A winch frame, moulded in glass-filled nylon, ends in a neck that carries a 22.2 mm stainless tube as its boom. The frame's tool can't form the long bore for that tube, so we need an insert for the frame to be moulded round. Measure from the neck's mouth, along the tube's axis. The neck is 37 mm round for the first 35 mm, then widens to 42 mm at 70 mm. The frame's hollow starts on a plane at 34.4 degrees to the axis, which it crosses 70 mm in; the upper side reaches deeper. The tube goes in 86 mm, to a stop in the frame. A 4.2 mm tapping screw enters from the side, 34 mm in, and has to bite before it reaches the tube. The frame's tool must be able to hold the insert by its outer end. Bending at the mouth reaches 70 N·m. Wet, salty service; 12,000 a year.

The insert has to become one with the neck, so I use the frame's own material, 30% glass-filled nylon. Its outside follows the neck, 5 mm under the skin at the sides and nearly 4 mm above and below, which leaves the frame an even layer to fill. Because it widens inwards, the boom can't draw it out.

The bore is 22.5 mm, 0.3 mm over the tube. Even over the full 89 mm, 70 N·m is a couple of nearly 800 N at each end, so I keep all the length the hollow allows. The piece is moulded on two tapered cores that meet in the middle, and a drill then sizes the bore.

It stands 3 mm proud of the mouth for the frame's tool to grip. The tool must also support the bore: the sleeve's sides are only 2.35 mm thick at the mouth, and a moulding pressure of 30 MPa would put some 170 MPa of hoop stress on them, more than hot nylon bears. So a close-fitting steel plug goes into the tool with the sleeve, fills the bore as far as the hollow's core, and is drawn out after the frame is ejected. At the inner end the slanting cut would leave a feather edge under the bore, so a notch blunts it 51 mm in. A 3.5 mm pilot takes the screw.

The model, in CadQuery:

```python
"""Socket sleeve.

Z = 0 is the neck's mouth; Z runs into the frame and Y toward the neck's upper side.
Places on the boom count toward the mouth, from a point 230 mm inside it.
"""

from math import cos, radians, sin, tan
import cadquery as cq

DRAFT = 0.6
SLOPE = 20
FLARE = 1.2
CORE_DIP = 15  # the floor of the frame's hollow falls forward at this angle
NECK = [  # slices along the floor's slope: place on the boom, half width, crown, straight side, belly, roundness
    (77, 33.7, 0, 67, 0, 0.4), (91, 33.2, 4, 57, 2, 0.45), (105, 31.5, 9, 47, 5, 0.55), (122, 28.5, 15.5, 35, 9, 0.7),
    (140, 24.5, 22, 22, 15, 0.85), (160, 21, 28, 11, 23, 1), (178, 19.5, 31.2, 4.5, 28.5, 1), (195, 18.8, 32.2, 1.8, 31, 1),
    (210, 18.6, 32.3, 1, 31.5, 1), (225, 18.6, 32.3, 1, 31.5, 1)]
MOUTH = 230
SOCKET_D = 22.5
SCARF_AT = 160
SLEEVE_SKIN, SLEEVE_PROUD, SLEEVE_LIP = (5, 6.5), 3, 51  # no slide can run along the boom, so the socket's bore is in a sleeve that is moulded first
BOOM_SCREW_AT = 196
BOOM_SCREW_SEAT = 17
BOOM_PILOT = 3.5


def slice_at(place, draft=0):
    """The plane through the boom's axis at place that runs parallel to the frame's floor; its X points forward."""
    a = radians(SLOPE + CORE_DIP - draft)
    return cq.Plane(origin=(0, 0, MOUTH - place), xDir=(0, -sin(a), -cos(a)), normal=(0, cos(a), -sin(a)))


def neck_slice(place, half, crown, side, belly, roundness):
    low = half + side * sin(radians(SLOPE + CORE_DIP)) * tan(radians(FLARE))
    arch = [(sin(radians(a)), cos(radians(a))) for a in range(0, 181, 18)]  # from a parabola at roundness 0 to an ellipse at 1
    parameters = [float(i) for i in range(len(arch))]

    def end(t, y, bulge):
        return [(t + bulge * (roundness * s + (1 - roundness) * s * s), y * c) for s, c in arch]

    return (
        cq.Workplane(slice_at(place))
        .spline(end(0, half, -crown), parameters=parameters)
        .lineTo(side, -low)
        .spline(end(side, -low, belly), parameters=parameters)
        .close()
        .val()
    )


def neck(slices):
    """A loft through slices that runs on straight to beyond the mouth."""
    run_on = cq.Solid.extrudeLinear(slices[-1], [], cq.Vector(0, 0, -55))
    return cq.Workplane(obj=cq.Solid.makeLoft(slices)).union(cq.Workplane(obj=run_on))


def sleeve_body():
    """The outside of the socket's sleeve, which follows the neck at an even depth."""
    sides, ends = SLEEVE_SKIN
    # the slanting plane at which the socket opens into the frame's hollow
    scarf = cq.Workplane(slice_at(SCARF_AT, DRAFT)).rect(400, 400).extrude(200)
    # the frame's mould holds it by this end
    mouth = cq.Workplane("XY").workplane(offset=-SLEEVE_PROUD).rect(200, 200).extrude(200)
    return (
        neck([neck_slice(place, half - sides, crown - ends, side, belly - ends, roundness)
              for place, half, crown, side, belly, roundness in NECK[4:]])
        .intersect(scarf)
        .intersect(mouth)
    )


def lip_notch():
    """It blunts the edge where the bore runs out through the scarf."""
    depth = SOCKET_D / 2 + 1.5
    return (
        cq.Workplane("XY", origin=(0, 0, SLEEVE_LIP))
        .moveTo(0, -depth / 2)
        .rect(15, depth)
        .extrude(12, taper=-DRAFT)
    )


bore = cq.Workplane("XY", origin=(0, 0, -SLEEVE_PROUD)).circle(SOCKET_D / 2).extrude(MOUTH + SLEEVE_PROUD)  # for 7/8 in tube
boom_screw = (
    cq.Workplane("YZ", origin=(-BOOM_SCREW_SEAT, 0, MOUTH - BOOM_SCREW_AT))
    .circle(BOOM_PILOT / 2)
    .extrude(BOOM_SCREW_SEAT)
)

result = sleeve_body().cut(bore).cut(lip_notch()).cut(boom_screw)
```
